The removable half of a six-way, 24 V connection at 3.5 mm pitch needs a V0 housing, 20,000 a year; wires of up to 1.5 mm² enter from above, and a fitter leans on the clamp screws from the front with 30 N. From the middle of the header's mouth on the pins' plane (x along the row, y up, z front), the header's cavity is 21.3 wide, 6.8 deep and spans z = -1.3 to 5.3, with 0.7 wide keys midway between the poles from z = 4.6, and a spring tongue behind has a 2.4 wide window with its upper edge at y = -0.8. The header's pins, one to a pole, are 0.8 square and reach up to y = -2.2. Each pole holds a 0.6 thick contact (bar 1.8 wide up to y = 5.8, fork 2.4 wide down to -6.7), a steel cage 2.8 x 3.4 that slides along z at y = 3.2, and a screw with a 2.5 head and 2.9 collar that must not fall out.

Polyamide moulds into the thin partitions that this pitch leaves: pockets 2.9 wide keep 0.6 between poles in front, 0.5 where the 3.0 bores for the collars pass, and 0.44 at the rear after draft. This will do for one 24 V circuit.

Cages and screws go in from behind. The heads show through 2.6 holes, and the 2.9 collars stay behind a 0.5 lip, so no screw is lost.

Each wire entry is a funnel from 2.6 wide down to 2.0 x 2.5 over the open cage. Its two front corners are filled in by 0.5 and back the bar's upper end. Half of the 30 N, on about 0.6 mm² of ledge, is 25 MPa. A slot 1.85 x 0.65 holds the bar below.

The nose is 21.1 wide, with six ribs 2.5 wide that pass between the keys. A bump behind it has a 30 degree flank to go in and a 60 degree flank to come out, so it holds but lets go at a firm pull. Flared ways lead the pins to the forks.

The part in CadQuery (millimetres):

```python
"""Plug body."""

from math import radians, tan
import cadquery as cq

DRAFT = 0.5
PLAY, BEVEL = 0.1, 0.2
WAYS = 6
PITCH = 3.5
PLUG_W, PLUG_H, PLUG_REAR, PLUG_FRONT = 21.7, 8.9, -4.7, 5.8
TOP_FRONT, TOP_STEP, BROW_Y, HEEL_Y = 1.6, 0.5, 7.4, 0.6
SCREW_Y, ARCH_R, THIN = 3.2, 2.05, 0.6
MOUTH_W, MOUTH_Z = 2.6, (-4, 0.9)
NOSE_W, NOSE_L, NOSE_REAR, NOSE_FRONT, NOSE_RIB_W, NOSE_RIB_Z = 21.1, 6.8, -1.2, 4.4, 2.5, 5.2
PRESET = 0.15
DETENT_W = 2
DETENT_H = 0.5
DETENT_Y = -0.8
DETENT_LAND = 0.3
LEAD_IN = 30
LET_GO = 60
STRIP, BAR_W, BAR_TOP, THROAT_Y, PIN_WAY, PIN_MOUTH = 0.6, 1.8, 5.8, 6.5, 1.3, 1.5
SLOT_W, SLOT_T = BAR_W + PLAY / 2, STRIP + PLAY / 2
FORK_W = 2.4
WIRE_W, OPENING = 2, 2.5  # the open clamp takes gauges A1 (2.4 round, 1.5 over its flats) and B1 (1.9)
LEDGE = 0.5  # the throat's front corners back the bar's end against the screwdriver
CAGE_W = 2.8
CAGE_H = 3.4
HEAD_D = 2.5
HEAD_H = 1.5
COLLAR_D = 2.9
LIP = 0.5
POCKET_Z = PLUG_FRONT - HEAD_H


def level(z):
    return cq.Workplane("XY", origin=(0, 0, z))


def across(y):
    """A workplane in x and z at that height, facing down."""
    return cq.Workplane("XZ", origin=(0, y, 0))


def upward(y):
    """A workplane in -x and z at that height, facing up."""
    return cq.Workplane(cq.Plane(origin=(0, y, 0), xDir=(-1, 0, 0), normal=(0, 1, 0)))


def each_pole(v=0):
    return [((i - (WAYS - 1) / 2) * PITCH, v) for i in range(WAYS)]


def plug_pockets():
    """Pockets for the cages and bores for the screws' collars, open to the rear"""
    depth = POCKET_Z - PLUG_REAR
    flare = 2 * depth * tan(radians(DRAFT))
    pockets = (
        level(PLUG_REAR)
        .pushPoints(each_pole(SCREW_Y))
        .rect(CAGE_W + PLAY + flare, CAGE_H + 2 * PLAY + flare)
        .extrude(depth, taper=DRAFT)
    )
    bores = (
        level(PLUG_REAR)
        .pushPoints(each_pole(SCREW_Y))
        .circle((COLLAR_D + PLAY) / 2)
        .extrude(PLUG_FRONT - LIP - PLUG_REAR)
    )
    return pockets.union(bores)


def entry_outline(w, z0, z1, c):
    """Corners of a rectangle with its two front corners cut off."""
    return [(-w / 2, z0), (w / 2, z0), (w / 2, z1 - c), (w / 2 - c, z1), (c - w / 2, z1), (-w / 2, z1 - c)]


def plug_funnel():
    """A wire entry, which ends over the open cage and hides the bar's end."""
    mouth = entry_outline(MOUTH_W, MOUTH_Z[0], MOUTH_Z[1], PLAY)  # the ledges run out here
    throat = entry_outline(WIRE_W, -STRIP / 2 - OPENING, -SLOT_T / 2, LEDGE)
    return (
        across(PLUG_H)
        .polyline(mouth).close()
        .workplane(offset=PLUG_H - THROAT_Y)
        .polyline(throat).close()
        .workplane(offset=THROAT_Y - SCREW_Y - CAGE_H / 2)
        .polyline(throat).close()
        .loft(ruled=True)
    )


funnel = plug_funnel()

# Profile, with drafted ends
rear_x = PLUG_W / 2 - PLUG_REAR * tan(radians(DRAFT))
front_x = PLUG_W / 2 - PLUG_FRONT * tan(radians(DRAFT))
ends = (
    across(0)
    .polyline([(-rear_x, PLUG_REAR), (rear_x, PLUG_REAR), (front_x, PLUG_FRONT), (-front_x, PLUG_FRONT)])
    .close()
    .extrude(PLUG_W, both=True)
)
p = (
    cq.Workplane("YZ")
    .polyline([(HEEL_Y, PLUG_REAR), (PLUG_H, PLUG_REAR), (PLUG_H, TOP_FRONT), (PLUG_H - TOP_STEP, TOP_FRONT),
               (BROW_Y, PLUG_FRONT), (PLAY, PLUG_FRONT), (PLAY, NOSE_REAR)])
    .close()
    .extrude(PLUG_W, both=True)
    .intersect(ends)
)

# Arches under the screws
for z, y in ((NOSE_FRONT, SCREW_Y - CAGE_H / 2 - THIN), (POCKET_Z + THIN, SCREW_Y)):
    arches = (
        cq.Sketch()
        .push([(0, y / 2)])
        .rect(PLUG_W - 2 * THIN, y)
        .reset()
        .push(each_pole(SCREW_Y))
        .circle(ARCH_R, mode="s")
        .reset()
    )
    p = p.cut(level(z).placeSketch(arches).extrude(PLUG_FRONT))

# Ribbed nose with its detent
nose = (
    across(PLAY)
    .center(0, (NOSE_REAR + NOSE_FRONT) / 2)
    .rect(NOSE_W, NOSE_FRONT - NOSE_REAR)
    .extrude(NOSE_L + PLAY, taper=DRAFT)
)
rib_outlines = (
    cq.Sketch()
    .push(each_pole(NOSE_FRONT))
    .rect(NOSE_RIB_W, 2 * (NOSE_RIB_Z - NOSE_FRONT))
    .reset()
    .vertices()
    .fillet(THIN)
    .reset()
)
ribs = across(SCREW_Y).placeSketch(rib_outlines).extrude(SCREW_Y + NOSE_L, taper=DRAFT)
p = p.union(nose).union(ribs).edges("<Y").chamfer(BEVEL)

back, front = 1 / tan(radians(LET_GO)), 1 / tan(radians(LEAD_IN))
toe = -DETENT_H * back - DETENT_LAND
detent = (
    cq.Workplane("YZ", origin=(0, DETENT_Y + PRESET, NOSE_REAR - PLAY))
    .polyline([(2 * PLAY * back, 2 * PLAY), (toe - (DETENT_H + 2 * PLAY) * front, 2 * PLAY),
               (toe, -DETENT_H), (toe + DETENT_LAND, -DETENT_H)])
    .close()
    .extrude(DETENT_W / 2, both=True)
)
p = p.union(detent)

# Pockets, lips round the heads, wire entries
p = p.cut(plug_pockets())
p = p.cut(level(POCKET_Z).pushPoints(each_pole(SCREW_Y)).circle((HEAD_D + PLAY) / 2).extrude(HEAD_H))
for x, _ in each_pole():
    p = p.cut(funnel.translate((x, 0, 0)))

# Guides for the forks, flared ways for the pins, coring, and slots that hold each bar at both ends
for w, z0, z1 in (
    (FORK_W + 2 * PLAY, -SLOT_T / 2 - PLAY, SLOT_T / 2 + PLAY),
    (PIN_WAY, NOSE_REAR + THIN, 2 * PIN_WAY),  # runs on into the coring
    (FORK_W, PIN_WAY, NOSE_FRONT - THIN),
):
    p = p.cut(
        upward(-NOSE_L)
        .pushPoints(each_pole((z0 + z1) / 2))
        .rect(w, z1 - z0)
        .extrude(NOSE_L, taper=DRAFT)
    )
p = p.cut(upward(-NOSE_L).pushPoints(each_pole()).rect(PIN_MOUTH, PIN_MOUTH).extrude(THIN, taper=LEAD_IN))
p = p.cut(upward(0).pushPoints(each_pole()).rect(SLOT_W, SLOT_T).extrude(BAR_TOP + PLAY))

result = p
```
